Beside the idler of a crawler, bolted guide plates keep the chain in line, and each needs a rubbing piece that the chain touches before it reaches the plate. The guide's lower leg leans 30° from the vertical, in toward the chain. Its tip is 180 mm long and lies 80 mm from the chain's middle plane, 5 mm above the line of the pins.

The links' bosses pass 58 mm from that plane, in both directions of travel. In straight running they should clear the piece by about 5 mm. Contact is brief and gritty, since rollers and idler take the steering thrust. 240 a year are wanted.

The leg's tip stands 22 mm from the bosses, so a 20 mm square bar laid on its inner face, flush with the tip, fills most of that gap. Because the leg leans, the bar's lower edge comes nearest, at 63 mm from the middle plane, and leaves the 5 mm asked for.

It is S355 bar, sawn to 180 mm to match the tip and welded on. Both ends are cut at 45°, so the rubbing face is 140 mm long. A boss that arrives off line rides up the slope instead of striking a square end, whichever way the track runs.

The steel is not hardened and will wear. As the guide is bolted on, it can be taken off and given a new bar.

CAD program (CadQuery, mm):

```python
"""Wear bar. Welded by its face at z = 0 along the tip of a chain guide, it stands 5 from the links' bosses; its sloped ends lead them in."""

import cadquery as cq

GUIDE_LENGTH = 230
GUIDE_CLIP, WEAR_BAR = (25, 20), 20  # the guide's lower corners are cut off, 25 along and 20 up, to clear the track's shoes when the idler is right back
WEAR_BAR_LENGTH = GUIDE_LENGTH - 2 * GUIDE_CLIP[0]

bar = (
    cq.Workplane("XZ")
    .polyline([
        (-WEAR_BAR_LENGTH / 2, 0),
        (WEAR_BAR_LENGTH / 2, 0),
        (WEAR_BAR_LENGTH / 2 - WEAR_BAR, WEAR_BAR),
        (-WEAR_BAR_LENGTH / 2 + WEAR_BAR, WEAR_BAR),
    ])
    .close()
    .extrude(WEAR_BAR / 2, both=True)
)

result = bar
```
